We need the lid of a toy robot's battery bay, opened by a child's thumb. 100,000 a year, indoor use, many drops.

Datum: middle of the bay opening, on the shell's rear face.
- Opening: 70.4 mm wide, 69 high.
- Two hinge sockets in the shell, bore 4.2, axis 2.2 out and 37.6 up. They span 40 to 43 mm either side of the middle and open downward past a lip that ends 3.8 out.
- The opening's bottom wall has a slot 9 mm wide, starting 5.5 mm in. A catch can hold behind that lip.
- Two cells stand at 17.3 mm either side, their backs 2.2 mm in. The lid keeps them from rattling out.
- Two pads, 0.6 high and 41.1 to 45.6 up, stop the open lid at about 133°.

The packing box leaves 12 mm behind the face.

A catch that bends at every battery change, and a lid that gets dropped, suit ABS. Injection moulding forms hinge, catch and ribs in one shot, so there is nothing to assemble.

The lid is a 72 × 71 mm tray with 1.4 mm walls, standing 8 mm high, and laps the opening by 0.8 to 1 mm. Two 4 mm pins are moulded on webs tied to its top and side walls. Their crests lie 4.2 mm out, so they must spring past the 3.8 mm lip and then stay in.

The barb is 7 mm wide. It hooks 0.5 mm over the slot's lip with 0.1 mm of play. Lifting the 13 mm tab by 5° raises it about 1 mm, which frees it. Two ribs end 0.2 mm from the cells. The back carries a raised cross, 0.6 mm high.

The model, in build123d:

```python
"""Hatch. Drawn about the middle of the cell bay, z up and y out of the shell, whose rear face lies at y = 47. It hangs on two pins; a thumb under the tab lifts the barb."""

import math
from build123d import *

WALL = 1.4
DRAFT = 0.7
PLAY = 0.2  # running clearance between mouldings
EDGE = 1.0  # softened()'s default radius; the edges of the lid's back get 1.8
BACK_BLOCK = 47
HATCH_FACE = 55
BAY_LOW = 118.5
BAY_TOP = 187.5
BAY_MID = (BAY_LOW + BAY_TOP) / 2
HATCH_X = 36
HATCH_HALF = 35.5
HATCH_HINGE = (49.2, 190.6)
HATCH_PIN_D = 4
HATCH_PIN_X = (27, 38.5, 42.8)
CELL_D = 26.2
CELL_X = 17.3
CELL_Y = 31.7
CELL_RIBS = 13
CATCH_HALF = 3.5
CATCH_T = 1.2
CATCH_LIP = 5.5
BARB = 0.7
TAB_HALF = 6.5
TAB_DROP = 4.5
PLANES = {"X": (Plane.YZ, 1), "Y": (Plane.XZ, -1), "Z": (Plane.XY, 1)}


def both(points, about=0):
    """A whole outline from its right half."""
    return [*((about + u, v) for u, v in points), *((about - u, v) for u, v in reversed(points) if u)]


def outline(points, inset=0, radius=0):
    anticlockwise = sum(a[0] * b[1] - a[1] * b[0] for a, b in zip(points, [*points[1:], points[0]])) > 0
    with BuildSketch() as sketch:
        Polygon(*(points if anticlockwise else points[::-1]), align=None)
        if inset:
            offset(amount=-inset, kind=Kind.INTERSECTION)
        if radius:
            fillet(sketch.vertices(), radius)
    return sketch.sketch


def oblong(u0, u1, v0, v1, inset=0, radius=0):
    return outline([(u0, v0), (u1, v0), (u1, v1), (u0, v1)], inset, radius)


def prism(sketch, axis, start, end, taper=DRAFT):
    """The sketch, drawn across the axis at start and extruded to end, narrowing by taper."""
    plane, way = PLANES[axis]
    base, toward = plane.offset(start * way), plane.z_dir * math.copysign(1, (end - start) * way)
    with BuildPart() as body:
        for face in sketch.moved(base.location).faces():
            with BuildPart() as lump:
                extrude(face, abs(end - start), dir=toward)
                if taper:
                    draft([side for side in lump.faces() if abs(side.normal_at().dot(toward)) < 0.5], Plane(base.origin, z_dir=toward), taper)
    return body.part


def post(at, diameter, axis, start, end, taper=0):
    """A round boss, pin or hole along the axis."""
    plane, way = PLANES[axis]
    length = abs(end - start)
    base = Plane(plane.offset(start * way).from_local_coords(at), z_dir=plane.z_dir * way * (end - start))
    if taper:
        return Solid.make_cone(diameter / 2, diameter / 2 - length * math.tan(math.radians(taper)), length, base)
    return Solid.make_cylinder(diameter / 2, length, base)


def softened(blank, inset, keep=lambda edge: abs(edge.center().Y) < 0.01, radius=EDGE):
    """Rounds the outside's edges, except those that keep picks out."""
    if inset:
        return blank
    with BuildPart() as body:
        add(blank)
        fillet([edge for edge in body.edges() if not keep(edge)], radius)
    return body.part


def hatch_body(inset=0):
    start = BACK_BLOCK - bool(inset)
    blank = prism(oblong(-HATCH_X, HATCH_X, -HATCH_HALF, HATCH_HALF, inset, 3 - inset), "Y", start, HATCH_FACE - inset, 2)
    return softened(blank, inset, lambda edge: edge.center().Y < HATCH_FACE - 0.1, 1.8)


CATCH_Z, CATCH_HOOK, HATCH_PIN_Z = BAY_LOW - BAY_MID + 0.2, BACK_BLOCK - CATCH_LIP - 0.1, HATCH_HINGE[1] - BAY_MID


def barb_window():
    return prism(oblong(-CATCH_HALF - 0.3, CATCH_HALF + 0.3, CATCH_Z - 1.2, CATCH_Z + 0.2), "Y", HATCH_FACE + 1, CATCH_HOOK, 0.55)


root, shoulder, tip = HATCH_PIN_X
with BuildSketch() as cross:
    for angle in (44, -44):
        Rectangle(80, 4, rotation=angle)
    Rectangle(61, 58, mode=Mode.INTERSECT)
    with GridLocations(51, 54.5, 2, 2):
        Rectangle(10, 4.5)
with BuildPart() as hatch:
    add(hatch_body())
    add(hatch_body(WALL), mode=Mode.SUBTRACT)
    add(prism(cross.sketch, "Y", HATCH_FACE - 0.3, HATCH_FACE + 0.6, 0))
    add([prism(oblong(x - 0.5, x + 0.5, -CELL_RIBS, CELL_RIBS), "Y", HATCH_FACE - 1, CELL_Y + CELL_D / 2 + 0.2) for x in (CELL_X, -CELL_X)])  # keep the cells down
    add(prism(outline(both([(1, HATCH_HALF - 3.5), (2.4, HATCH_HALF + 1.5)]), radius=0.9), "Y", BACK_BLOCK - 1, HATCH_FACE + 1, 0), mode=Mode.SUBTRACT)  # notch
    add(prism(oblong(1 - HATCH_X, HATCH_X - 1, HATCH_HALF - 5, HATCH_HALF - 3.8), "Y", HATCH_FACE - 1, BACK_BLOCK + 0.5, 0.5))  # bridges the notch
    for way in (1, -1):
        add(post((HATCH_HINGE[0], HATCH_PIN_Z), HATCH_PIN_D, "X", way * root, way * tip))
        web = [(root + 0.3, HATCH_PIN_Z + 0.2), (root + 0.3, HATCH_HALF - 1.3), (HATCH_X - 2.6, HATCH_HALF - 1.3), (HATCH_X - 1.3, HATCH_HALF - 2.6), (HATCH_X - 1.3, HATCH_HALF - 5), (HATCH_X - 0.3, HATCH_HALF - 5), (shoulder, HATCH_HALF + 0.5), (shoulder, HATCH_PIN_Z + 0.2)]
        add(prism(outline([(way * x, z) for x, z in web]), "Y", BACK_BLOCK + PLAY, HATCH_HINGE[0] + 1.3, 0))  # ties the pin to the top and side walls
    add(prism(oblong(-TAB_HALF - 1.2, TAB_HALF + 1.2, -HATCH_HALF - 1, CATCH_Z + CATCH_T + 1), "Y", HATCH_FACE - WALL, BACK_BLOCK - 1, 0), mode=Mode.SUBTRACT)
    add(prism(oblong(-TAB_HALF - 1.2, TAB_HALF + 1.2, -HATCH_HALF - 1, CATCH_Z + 0.2), "Y", HATCH_FACE + 1, BACK_BLOCK, 0), mode=Mode.SUBTRACT)
    add(prism(oblong(-TAB_HALF, TAB_HALF, CATCH_Z, CATCH_Z + CATCH_T + 0.15), "Y", BACK_BLOCK + PLAY, HATCH_FACE - 0.8, 0.55))
    add(prism(oblong(-TAB_HALF, TAB_HALF, CATCH_Z - TAB_DROP, CATCH_Z + 0.5, radius=0.4), "Y", BACK_BLOCK + PLAY + 0.3, BACK_BLOCK + PLAY + 1.7, 0))
    barb = [(BACK_BLOCK + 1, -BARB), (CATCH_HOOK - 0.6, -BARB), (CATCH_HOOK - 3.4, 0.8), (CATCH_HOOK - 3.4, CATCH_T), (BACK_BLOCK + 1, CATCH_T)]
    add(prism(outline([(y, CATCH_Z + z) for y, z in barb]), "X", -CATCH_HALF, CATCH_HALF, 0))
    add(barb_window(), mode=Mode.SUBTRACT)

result = hatch.part
```
